In a prosthetic ankle's damper this piston turns the ankle's swing into oil flow. Heights in mm from its mid-plane at rest.
- Cylinder: 27 bore, roof at 5.7, lower cap from −4.6 to −19.1. Travel is 2.2 up and 1.1 down, metal to metal at both ends.
- Rod guides: 12.2 bore, with 12 mm seals, above and below. The rod's space over the upper guide ends at 26.9; an M8 tapped hole above it is free up to 30.8. Oil volume must not change with travel.
- Piston ring: O-ring 22.5 × 2.5.
- Below, a rod eye with a 12 mm neck has a waisted M8 × 1 shank, 35.5 long, threaded over its last 9. It is tightened to 12 kN; the piston must be held meanwhile.
- A 5 × 10 magnet goes in the top. A Hall sensor beside it, centred at 27.4, reads the travel.
- Each step swings from 9 kN pull to 4.5 kN push, at up to 200 bar. The eye follows an arc and rocks the piston 0.2°.
- 1,500 a year.

Constant oil volume means equal rods, so both are 12 mm and turned in one piece with the 7 mm thick piston. The steel is stainless 420, hardened and tempered; rods and rim are ground in one holding for the seals.

The rim is 26.9 mm and relieved by 0.1 mm toward both faces. With the guides' play this lets the piston rock. The ring groove, 22.6 mm in diameter, squeezes the O-ring by 12%.

The eye's shank passes a plain 8.1 mm bore for 27.5 mm and only then meets its thread, above the piston. The preload clamps the lower rod, whose 62 mm² shares the load swing with the 31 mm² waist of the shank. The lower rod ends 21.5 mm below the mid-plane, so its joint with the eye stays below the cap even at the top of the stroke.

A 5 mm hexagon in the upper end holds the piston during tightening, then takes the magnet.

The model, in build123d:

```python
"""Piston."""

import math
from build123d import *

POINT = math.tan(math.radians(20))  # depth of a 140 degree drill point over its radius
BORE = 27
ROD_D = 12
RIM_PLAY = 0.1
RIM_CROWN = 0.1
PISTON_T = 7
PISTON_GROOVE_D = 22.6
PISTON_GROOVE_W = 3.2
ROD_L = 21.5
UPPER_ROD_L = 23.5
ROD_LEAD = (0.3, 1)
KEY_AF, KEY_DEPTH, KEY_PILOT_D, KEY_PILOT_DEPTH = 5.05, 4, 5.2, 5.5  # holds the piston while the eye is tightened, then takes the magnet, whose upper pole stands 4.5 clear of the steel, about level with the sensor at rest
EYE_M = 8
EYE_PITCH = 1
EYE_FILLET = 0.4
ROD_BORE, ROD_BORE_L, EYE_TAP, EYE_CORE_L = 8.1, 27.5, 37, 38.5


def sin(degrees):
    return math.sin(math.radians(degrees))


def tan(degrees):
    return math.tan(math.radians(degrees))


def outline(corners):
    """A flat face through corners (x, y) or (x, y, radius)."""
    points, turns = [Vector(c[0], c[1]) for c in corners], []
    for k, (p, c) in enumerate(zip(points, corners)):
        r = c[2] if len(c) > 2 else 0
        a, b = ((q - p).normalized() for q in (points[k - 1], points[(k + 1) % len(points)]))
        half = a.get_angle(b) / 2
        turns.append((p + a * (r / tan(half)), p + (a + b).normalized() * (r / sin(half) - r), p + b * (r / tan(half))) if r else (p,))
    edges = []
    for turn, following in zip(turns, turns[1:] + turns[:1]):
        if len(turn) > 1:
            edges.append(Edge.make_three_point_arc(*turn))
        edges.append(Edge.make_line(turn[-1], following[0]))
    face = Face(Wire(edges))
    return face if face.normal_at().Z > 0 else -face


def turned(profile):
    """A solid of revolution about z through corners (radius, z)."""
    return Solid.revolve(Plane.XZ * outline(profile), 360, Axis.Z)


def drilled(*steps, lead=0.0, point=True):
    """The tool that leaves a stepped hole, (diameter, depth) each, from z = 0 down; it starts 3 above the face."""
    profile = [(0, 3), (steps[0][0] / 2 + lead, 3)] + ([(steps[0][0] / 2 + lead, 0), (steps[0][0] / 2, -lead)] if lead else [])
    for (d, depth), (following, _) in zip(steps, [*steps[1:], (0, 0)]):
        profile += [(d / 2, -depth), (following / 2, -depth - point * POINT * (d - following) / 2)]
    return turned(profile)


def facing(at, way):
    """The place of something at a point, with its z along way."""
    return Plane(at, z_dir=way).location


DOWN = (0, 0, -1)


def piston_half(length):
    """One rod and one land of the rim, from the rod's end; the land is crowned so that the piston can rock."""
    rim = (BORE - RIM_PLAY) / 2
    return [(ROD_D / 2 - ROD_LEAD[0], length), (ROD_D / 2, length - ROD_LEAD[1]), (ROD_D / 2, PISTON_T / 2), (rim - RIM_CROWN, PISTON_T / 2), (rim, PISTON_GROOVE_W / 2)]


upper, lower = ([(0, length), *piston_half(length), (PISTON_GROOVE_D / 2, PISTON_GROOVE_W / 2)] for length in (UPPER_ROD_L, ROD_L))
with BuildPart() as piston:
    add(turned(upper + [(r, -z) for r, z in lower[::-1]]))
    with Locations((0, 0, UPPER_ROD_L)):
        add(drilled((KEY_PILOT_D, KEY_PILOT_DEPTH), point=False), mode=Mode.SUBTRACT)
    with BuildSketch(Plane.XY.offset(UPPER_ROD_L)):
        RegularPolygon(KEY_AF / 2, 6, major_radius=False)
    extrude(amount=-KEY_DEPTH, mode=Mode.SUBTRACT)
    with Locations(facing((0, 0, -ROD_L), DOWN)):
        add(drilled((ROD_BORE, ROD_BORE_L), (EYE_M, EYE_TAP), (EYE_M - EYE_PITCH, EYE_CORE_L), lead=EYE_FILLET, point=False), mode=Mode.SUBTRACT)

result = piston.part
```
